Toggle latches hold a hammer mill's doors shut, and each needs a raised seat on the end wall. The same seat takes the two door locks. With eight latches that makes ten per mill, 200 a year.

Datums are the wall's outer face and the back of the door frame, which stands square to the wall and reaches 55 mm out from it. The latch's foot must lie 45 mm above the wall, so that its U-bolt, 23 mm higher, clears the frame's edge.

The foot is 94 mm wide and lies 22 to 90 mm from the frame. Its four M6 screws stand 32 and 80 mm from the frame, 38 mm to each side of the middle. Only the outside can be reached.

In use a latch pulls 1.7 kN toward the door; it is rated at 8.9 kN. Wood dust is everywhere.

The pull runs toward the frame, so the mount is a box that butts against the frame's back and lets that close its fourth side. Three flanges, 45 mm high, stand on the wall and are welded to it.

At 200 a year, one laser-cut blank of 5 mm S235 with three right-angle bends is cheaper than a box of welded plates. The flanges stop short of each other at the two corners, so they fold freely and the corners need no weld for strength. Left open, though, each corner would have a slot 8 mm wide, through which wood dust would gather in a hollow that nobody can clean, and that is a fire risk. So a 10 mm square bar, 45 mm long, fills each corner. It is welded in along its joints and ground flush on top, as the rear corners of the latch's foot lie within 1 mm of the weld's joint, and its sharp edges are broken. The bars take about 4 x 55 = 220 mm of weld, where a box of plates would take 2 x 100 + 110 + 2 x 45 = 400 mm.

A 3 mm weld runs without a break along the wall and the frame, so no dust gets in there either. The latch's foot and screws shut the tapped holes.

The top measures 100 x 110 mm and takes the foot of the latch, with the screws on flat metal beside the bends. The M6 holes are tapped, as no nut could be reached inside.

At 1.7 kN the latch tips about the front edge of its foot and pulls on the two rear screws with 1,700 x 23 / 58 / 2 = 340 N each. Five turns of thread carry that easily. At the latch's full rating the two side flanges see 8,900 / (2 x 89.5 x 5) = 10 MPa in shear.

CAD program (FreeCAD, mm):

```python
"""Latch mount. A box of three flanges; the door frame closes its fourth side.

Bars fill its corners, and it is welded to wall and frame without a break, to keep dust out.

The origin lies on the mount's top, in the middle of its edge at the frame: the frame's back is x = 0, the wall's outer face z = -45.
"""

import FreeCAD as App
import Part
from FreeCAD import Vector

LATCH_MOUNT = (100, 110, 45)
LATCH_MOUNT_T = 5
LATCH_SCREW_X = (-80, -32)
LATCH_SCREW_Y = 38


def rounded(block, radius, *sides):
    """The block with its top edges towards the given sides rounded."""
    box = block.BoundBox
    top = [e for e in block.Edges if e.CenterOfMass.z > box.ZMax - 0.01]
    edges = [e for e in top if any((e.CenterOfMass - box.Center).dot(side) > 0.01 for side in sides)]
    return block.makeFillet(radius, edges)


def folded(outer, inner, *sides):
    """A sheet between two blocks, with bends of inner radius LATCH_MOUNT_T at the given sides."""
    return rounded(outer, 2 * LATCH_MOUNT_T, *sides).cut(rounded(inner, LATCH_MOUNT_T, *sides))


(length, width, height), corner = LATCH_MOUNT, 2 * LATCH_MOUNT_T + 0.5
t = LATCH_MOUNT_T

# Top with the two side flanges
depth = length - corner
channel = folded(
    Part.makeBox(depth, width, height, Vector(-depth, -width / 2, -height)),
    Part.makeBox(depth, width - 2 * t, height - t, Vector(-depth, -width / 2 + t, -height)),
    Vector(0, 1, 0),
    Vector(0, -1, 0),
)

# Top with the end flange
span = width - 2 * corner
angle = folded(
    Part.makeBox(length, span, height, Vector(-length, -span / 2, -height)),
    Part.makeBox(length - t, span, height - t, Vector(-length + t, -span / 2, -height)),
    Vector(-1, 0, 0),
)

# A 10 mm square bar in each corner, drawn with its welds
bars = [
    Part.makeBox(corner, corner, height, Vector(-length, y, -height))
    for y in (-width / 2, span / 2)
]

mount = channel.fuse([angle, *bars]).removeSplitter()
holes = [
    Part.makeCylinder(6 / 2, t, Vector(x, y, -t))  # M6
    for x in LATCH_SCREW_X
    for y in (-LATCH_SCREW_Y, LATCH_SCREW_Y)
]

result = mount.cut(holes)
Part.show(result)
```
